Design the piece that joins a servo motor to a robot's shoulder housing. The motor's gear shaft runs straight into a reducer inside, so the two must share one axis.

Distances are from the housing's outer face:

- Housing: face 166 mm across; bore 124 mm, free to 19 mm deep; eight M6 threads on a 144 mm circle.
- Motor: its flange must lie 28 mm out. It is 130 mm square, with a 110 mm spigot 5 mm long and four M8 screws on a 145 mm circle. It weighs 11 kg.
- Gear shaft: a ground 40 mm sleeve, which begins 8 mm ahead of the motor's flange and runs on into the housing.
- The reducer's grease must reach neither the motor nor the outside.
- Motor torque peaks at 29 N m.
- The motor must come off without disturbing this piece.
- Volume: 300 a year.

Two registers and a seal seat on one axis make this a turned part. The load is small: 29 N m over eight screws at 72 mm radius is 50 N each. Aluminium bar is enough, painted outside.

The flange is 160 mm across and 28 mm thick, as the motor's position asks. A pilot 10 mm long enters the 124 mm bore with 0.04 mm of play. It carries an O-ring of 2.5 mm cord in a groove 2 mm deep. On the other side a 110 mm recess, 6 mm deep, takes the motor's spigot without touching its end.

A 40 × 52 × 7 mm lip seal sits in the pilot's end and runs on the gear shaft's sleeve, so grease stops before the motor.

The M6 heads are sunk 7 mm, below the motor's face. The M8 threads are blind, 15 mm deep, and lie midway between M6 screws. The motor therefore comes off alone.

The part in build123d (millimetres):

```python
"""Shoulder adapter."""

import math
from typing import NamedTuple
from build123d import *

SHOULDER_X, SHOULDER_Z = 168, 502  # axis 2, from the foot of axis 1
FIT = 0.04
LEAD = 0.8  # lead-in chamfer
PITCH = {3: 0.5, 4: 0.7, 5: 0.8, 6: 1, 8: 1.25, 10: 1.5, 12: 1.75}
CLEAR = {3: 3.4, 4: 4.5, 5: 5.5, 6: 6.6, 8: 9, 10: 11, 12: 13.5}
SINK = {3: 6.5, 4: 8, 5: 9.5, 6: 11, 8: 14, 10: 17, 12: 19}  # counterbores
DRILL_POINT = 140
GROOVE_DEEP = 2
GROOVE_WIDE = 3.4


def facing(way, x=0, y=0, z=0):
    """A frame at (x, y, z) whose z points that way."""
    normal, across = {"up": ((0, 0, 1), (1, 0, 0)), "down": ((0, 0, -1), (1, 0, 0)), "near": ((0, -1, 0), (1, 0, 0)),
                      "far": ((0, 1, 0), (1, 0, 0)), "front": ((1, 0, 0), (0, 1, 0)), "back": ((-1, 0, 0), (0, -1, 0))}[way]
    return Location(Plane((x, y, z), x_dir=across, z_dir=normal))


def polar(r, angle):
    return r * math.cos(math.radians(angle)), r * math.sin(math.radians(angle))


def ring(pcd, count, start=0):
    return [polar(pcd / 2, start + k * 360 / count) for k in range(count)]


class Bolts(NamedTuple):
    """Screws on a tapped face, whose z points out of the metal. grip: from that face to the heads. wall: tapped right through so much."""
    face: Location
    spots: list
    m: int
    length: float
    grip: float
    wall: float = 0

    @property
    def thread(self):
        return self.wall or math.ceil(2 * (self.length - self.grip + 1.5 * PITCH[self.m])) / 2

    @property
    def drilled(self):
        return self.wall or self.thread + math.ceil(4 * PITCH[self.m]) / 2

    def places(self, lift=0):
        return [self.face * Pos(x, y, lift) for x, y in self.spots]

    def seen(self, frame):
        """The same screws from another piece, which lies at frame."""
        return self._replace(face=frame.inverse() * self.face)


def turned(*points):
    """A solid of revolution about z through (diameter, z) points."""
    with BuildPart() as solid:
        with BuildSketch(Plane.XZ):
            Polygon(*[(d / 2, z) for d, z in points], align=None)
        revolve(axis=Axis.Z)
    return solid.part


def rod(d, z0, z1):
    return turned((0, z0), (d, z0), (d, z1), (0, z1))


def point(d):
    return d / 2 / math.tan(math.radians(DRILL_POINT / 2))


def tap_drill(m, pitch=None):
    return round(m - (pitch or PITCH[m]) + 0.001, 1)


def put(tool, *places, mode=Mode.ADD):
    with Locations(*places):
        add(tool, mode=mode)


def cut(tool, *places):
    put(tool, *(places or [Location()]), mode=Mode.SUBTRACT)


def tapped_hole(b):
    core = tap_drill(b.m)
    return rod(b.m, -b.wall, 0) if b.wall else turned((0, -b.drilled - point(core)), (core, -b.drilled), (core, -b.thread), (b.m, -b.thread), (b.m, 0), (0, 0))


def tap(*groups):
    cut([hole.moved(place) for b in groups for hole in [tapped_hole(b)] for place in b.places()])


def clear(b, sink=0, start=-0.5):
    """Clearance holes under the heads, and counterbores sink high over them."""
    shank = [(0, start), (CLEAR[b.m], start), (CLEAR[b.m], b.grip)]
    head = [(SINK[b.m], b.grip), (SINK[b.m], b.grip + sink), (0, b.grip + sink)] if sink else [(0, b.grip)]
    cut(turned(*shank, *head), *b.places())


def groove(d, z):
    """The profile points of an O-ring groove about z, rising."""
    low, high = z - GROOVE_WIDE / 2, z + GROOVE_WIDE / 2
    return [(d, low), (round(d) - 2 * GROOVE_DEEP, low), (round(d) - 2 * GROOVE_DEEP, high), (d, high)]


class Servo(NamedTuple):
    """An AC servo motor with brake and encoder. Its flange face is z = 0, the shaft points up, the plugs to +x."""
    size: float
    spigot: float
    spigot_l: float
    pcd: float
    m: int
    flange: float
    notch: float
    body: float
    cap: float
    cap_l: float
    shaft: float
    shaft_l: float
    key: float
    key_l: float
    power_z: float  # the power plug, behind the flange


BIG = Servo(130, 110, 5, 145, 8, 12, 21, 189, 100, 20, 22, 57, 6, 32, 96)  # axes 1 and 2
MID = Servo(100, 95, 3, 115, 8, 10, 17, 147, 80, 18, 19, 45, 6, 28, 70)  # axis 3


class Cycloid(NamedTuple):
    """A two-stage cycloidal reducer. Its case seats on z = 0, the output flange looks up."""
    od: float
    flange: float
    pilot: float
    pilot_l: float
    back: float
    out: float
    sleeve: float  # of the input gear, where the seal runs
    hole: float  # in the housing behind it
    crank: float  # the three bores of its cranks
    crank_pcd: float
    groups: tuple  # the output's tapped holes, in three groups between the cranks: circle, holes in a group, degrees between them
    dowel: tuple  # radius, and degrees from the middle of a group

    def spots(self, start):
        return [polar(pcd / 2, start + 120 * g + step * (k - (count - 1) / 2)) for g in range(3) for pcd, count, step in self.groups for k in range(count)]


RV2 = Cycloid(222, 28, 186, 14, 44, 160, 40, 124, 36, 96, ((138, 4, 17), (98, 2, 24)), (70, 40))  # 125N class
HUB2_BACK = 10
ADAPTER2_AT = facing("far", SHOULDER_X, HUB2_BACK, SHOULDER_Z)
ADAPTER_T = 28
ADAPTER2_D, ADAPTER2_BOLTS = 160, Bolts(ADAPTER2_AT, ring(144, 8, 22.5), 6, 30, 21)
BIG_SEAL = (40, 52, 7)
CORD_Z = -5  # the O-ring on a pilot, from its shoulder


def motor_bolts(servo, face, length, wall=0):
    return Bolts(face, ring(servo.pcd, 4, 45), servo.m, length, servo.flange, wall)


def pilot(d, deep):
    """The profile points of a pilot below z = 0, with lead-in and O-ring groove, rising."""
    d -= FIT
    return [(d - 2 * LEAD, -deep), (d, LEAD - deep), *groove(d, CORD_Z), (d, 0)]


def mouth(d, z, way=1):
    """The profile points of a bore's lead-in at z, from the face inward; way: where the face looks."""
    return [(d + 2 * LEAD, z), (d, z - way * LEAD)]


MOTOR2_BOLTS, MOTOR3_BOLTS = (motor_bolts(servo, Pos(0, 0, ADAPTER_T), 25) for servo in (BIG, MID))
ADAPTER_PILOT = 10


def adapter_profile(d, rv, servo, seal):
    floor = ADAPTER_T - servo.spigot_l - 1
    return [(seal[0] + 2, floor), (seal[0] + 2, seal[2] + 1 - ADAPTER_PILOT), (seal[1], seal[2] + 1 - ADAPTER_PILOT), *mouth(seal[1], -ADAPTER_PILOT, -1)[::-1], *pilot(rv.hole, ADAPTER_PILOT),
            (d, 0), (d, ADAPTER_T - 0.5), (d - 1, ADAPTER_T), *mouth(servo.spigot, ADAPTER_T), (servo.spigot, floor)]


d = ADAPTER2_D
rv = RV2
servo = BIG
seal = BIG_SEAL
fixing = ADAPTER2_BOLTS
motor = MOTOR2_BOLTS

with BuildPart() as plate:
    add(turned(*adapter_profile(d, rv, servo, seal)))
    clear(fixing._replace(face=Location()), sink=10)
    tap(motor)

result = plate.part
```
